On the gate side of an operator's oil-filled case, one part closes the opening, carries the output shaft's main bearing and keeps fingers from the pinion's sides. Distances start at the case's face, positive toward the gate.

- Case: 100 mm bore, M5 threads at ±28.5 mm across and ±49.5 mm up from the shaft's axis. Oil stands above the opening.
- Bearing 52 × 15 mm at -12 to +3; it locates the shaft both ways.
- Shaft seal 47 × 7 mm at 4 to 11, on a 30 mm shaft.
- Pinion 74.4 mm across its tips, at 16 to 42.
- Rack above the pinion, tooth tips 29 mm above the axis.
- Load: 1 kN radial and 75 N axial at the bearing; freeing a jammed gate by hand pushes the shaft toward the gate with up to 1.3 kN.
- Outdoors, 4,000 a year.

Bearing, seal and case bore must share one axis, so the die casting in A380 has its spigot, groove and seats turned in one chucking.

The spigot is 0.04 mm smaller than the 100 mm bore. Its groove leaves 2 mm for a 2.5 mm O-ring, a squeeze of a fifth. A 4 mm web joins it to the hub. The bearing rests against a shoulder on the gate side, and a circlip groove of 55 mm diameter holds it from the other. The seal has its own shoulder beyond.

Two curved guards, 4 mm thick at the root, grow from the 6 mm flange. They stand about 10 mm off the pinion's teeth and reach 1 mm past its end. Each runs from 28° above the axis to 72° below it. Their top corners are then 24 mm up, 5 mm under the rack. They follow the die's pull, so they need no slides.

CAD program (CadQuery, mm):

```python
"""Bearing flange. The case's face is at z = 70, and z grows toward the gate."""

from math import cos, radians, sin
import cadquery as cq

UP = (0, 0, 1)
DOWN = (0, 0, -1)
FAR = 130  # beyond every wall
CASE_Y = 70
DRAFT, STOCK = 1, 0.5  # of the die castings
B6205 = (25, 52, 15, 33.6)
PLAY = 0.04
BACK_BEARING_Y = 58
SEAL_LAND_D = 30
SPIGOT_D, SPIGOT_Y, LEAD_IN, FLANGE_D, FLANGE_T, FLANGE_HUB_Y, NOSE_Y = 100, 63, 0.8, 110, 6, 53, 84
FLANGE_SCREWS = [(x, y) for x in (-28.5, 28.5) for y in (-49.5, 49.5)]
O_GROOVE = (65.5, 68.8, 96)
OUT_SEAL = (30, 47, 7)
OUT_SEAL_Y = 74
BORE_GROOVE = 55, 2.15  # DIN 472: diameter, width
GUARD_R, GUARD_T, GUARD_Y, GUARD_ARC = 51, 4, 113, (-28, 72)


def peg(at, way, d, length, draft=0):
    """Extrudes a circle from a point along a direction, narrowing by the draft."""
    plane = cq.Plane(origin=at, xDir=(1, 0, 0), normal=way)
    return cq.Workplane(plane).circle(d / 2).extrude(length, taper=draft)


def turned(profile):
    """Revolves a profile of (diameter, z) about z."""
    points = [(d / 2, z) for d, z in profile]
    return cq.Workplane("XZ").polyline(points).close().revolve(360, (0, 0, 0), (0, 1, 0))


def sector(r0, r1, first, last, z, draft):
    """Extrudes a part of a ring, between two angles, from z[0] to z[1]."""
    def point(r, a):
        return r * cos(radians(a)), r * sin(radians(a))

    middle = (first + last) / 2
    return (
        cq.Workplane("XY", origin=(0, 0, z[0]))
        .moveTo(*point(r0, first))
        .lineTo(*point(r1, first))
        .threePointArc(point(r1, middle), point(r1, last))
        .lineTo(*point(r0, last))
        .threePointArc(point(r0, middle), point(r0, first))
        .close()
        .extrude(z[1] - z[0], taper=draft)
    )


def flange_casting():
    """About the output shaft, with z along it and y downward."""
    face, seat = CASE_Y + FLANGE_T, BACK_BEARING_Y + B6205[2]
    outline = (
        cq.Sketch()
        .rect(2 * FLANGE_SCREWS[3][0] + 13, FLANGE_D + 2)
        .vertices()
        .fillet(6.5)
        .reset()
        .circle(FLANGE_D / 2)
        .clean()
    )
    casting = (
        cq.Workplane("XY", origin=(0, 0, CASE_Y - STOCK))
        .placeSketch(outline)
        .extrude(FLANGE_T + STOCK, taper=2.5)
        .union(peg((0, 0, CASE_Y), DOWN, SPIGOT_D + 1.4, CASE_Y - SPIGOT_Y, 2.5))
        .cut(peg((0, 0, SPIGOT_Y), UP, 91, face - 4 - SPIGOT_Y, 4))
        .union(peg((0, 0, face - 4), DOWN, 64, face - 4 - FLANGE_HUB_Y, 2.5))
        .union(peg((0, 0, face), UP, 57, NOSE_Y - face, 4))
        .cut(turned([
            (0, FLANGE_HUB_Y), (B6205[1] - 0.5, FLANGE_HUB_Y), (B6205[1] - 2, seat - STOCK), (OUT_SEAL[1] - 0.6, seat - STOCK),
            (OUT_SEAL[1] - 1.6, OUT_SEAL_Y + OUT_SEAL[2] - STOCK), (31.4, OUT_SEAL_Y + OUT_SEAL[2] - STOCK), (31, NOSE_Y), (0, NOSE_Y),
        ]))
    )
    for first, last in (GUARD_ARC, (180 - GUARD_ARC[1], 180 - GUARD_ARC[0])):
        casting = casting.union(sector(GUARD_R - GUARD_T, GUARD_R, first, last, (face, GUARD_Y), DRAFT))
    return casting


seat, (first, last, floor) = BACK_BEARING_Y + B6205[2], O_GROOVE
spigot = SPIGOT_D - PLAY
flange = (
    flange_casting()
    .cut(turned([
        (spigot - 2, SPIGOT_Y), (spigot, SPIGOT_Y + 1), (spigot, first), (floor, first), (floor, last), (spigot, last), (spigot, CASE_Y),
        (FAR, CASE_Y), (FAR, SPIGOT_Y),
    ]))
    .cut(peg((0, 0, seat), DOWN, B6205[1], 25))  # seat of a 6205 bearing
    .cut(peg((0, 0, BACK_BEARING_Y), DOWN, *BORE_GROOVE))
    .cut(peg((0, 0, seat), UP, OUT_SEAL[1], OUT_SEAL_Y + OUT_SEAL[2] - seat))
)
for z, d in ((FLANGE_HUB_Y, B6205[1]), (seat, OUT_SEAL[1])):
    flange = flange.cut(peg((0, 0, z), UP, d + 2 * LEAD_IN, LEAD_IN, 45))
flange = flange.cut(peg((0, 0, NOSE_Y), DOWN, SEAL_LAND_D + 2, 5))
for x, y in FLANGE_SCREWS:
    flange = flange.cut(peg((x, y, CASE_Y), UP, 5.5, FLANGE_T))

result = flange
```
